- Needed: 40 a year, four in each boat.
- Job: joins an upright post to a level rail at the corners of a rudder frame.
- Datum: the inner corner between post and rail.
- Rail: one M3 bolt, 13.5 mm from the post's face.
- Post: a 1.5 mm aluminium wall with two 3.3 mm holes, 10 and 21 mm from the rail, in line with the bolt.
- The post has a flange that stands 8.5 mm to one side of that line. On the other side, a turning hinge tube comes within 12 mm.
- Load: up to 21 N along the post, either way, as the rudders swing.
- Outdoors, in spray and vibration.

The joint is a plain corner, so one fold in 1.5 mm sheet makes it. Alloy 5052-H32 folds without cracking at an inner radius equal to its thickness.

The width is 15 mm, which leaves 1 mm to the post's flange and more to the hinge tube. The bolt sits 13.5 mm out, so 21 N bends the bracket with 0.28 N m. Across the nearer rivet hole, 11.7 mm of metal remains, and the stress is about 65 MPa, a third of the alloy's yield.

The foot is 21 mm long and the leg 28 mm, which leaves 7.5 mm beyond the bolt and 7 mm beyond the outer rivet. Two 3.3 mm holes take 3.2 mm rivets and keep the post from turning on the bracket. The foot has a 3.4 mm hole for the M3 bolt.

The blank is cut by laser, folded, tumbled to take off its edges and anodised.

The model, in CadQuery:

```python
"""Post bracket."""

import cadquery as cq

M3_HOLE = 3.4
ANGLE_T = 1.5
SHEET_T = 1.5
SIDE_POST_Y = 137
BRACKET_W, BRACKET_FOOT, BRACKET_H, BRACKET_BOLT_Y, RIVETS_Z, RIVET_HOLE = 15, 21, 28, 122, (10, 21), 3.3
BRACKET = (BRACKET_W, BRACKET_FOOT, BRACKET_H, SHEET_T, SIDE_POST_Y - ANGLE_T - BRACKET_BOLT_Y, RIVETS_Z, RIVET_HOLE)


def folded_angle(width, foot, height, sheet, foot_hole, holes, hole):
    """The foot lies along y and the leg stands along z, from their outer corner."""
    return (
        cq.Workplane("YZ")
        .polyline([(0, 0), (foot, 0), (foot, sheet), (sheet, sheet), (sheet, height), (0, height)])
        .close()
        .extrude(width / 2, both=True)
        .edges("|X and <Y and <Z")
        .fillet(2 * sheet)
        .edges("|X")
        .edges(cq.selectors.NearestToPointSelector((0, sheet, sheet)))
        .fillet(sheet)
        .copyWorkplane(cq.Workplane("XY", origin=(0, 0, sheet)))
        .pushPoints([(0, foot_hole)])
        .hole(M3_HOLE)
        .copyWorkplane(cq.Workplane("XZ"))
        .pushPoints([(0, z) for z in holes])
        .hole(hole)
    )


result = folded_angle(*BRACKET)
```
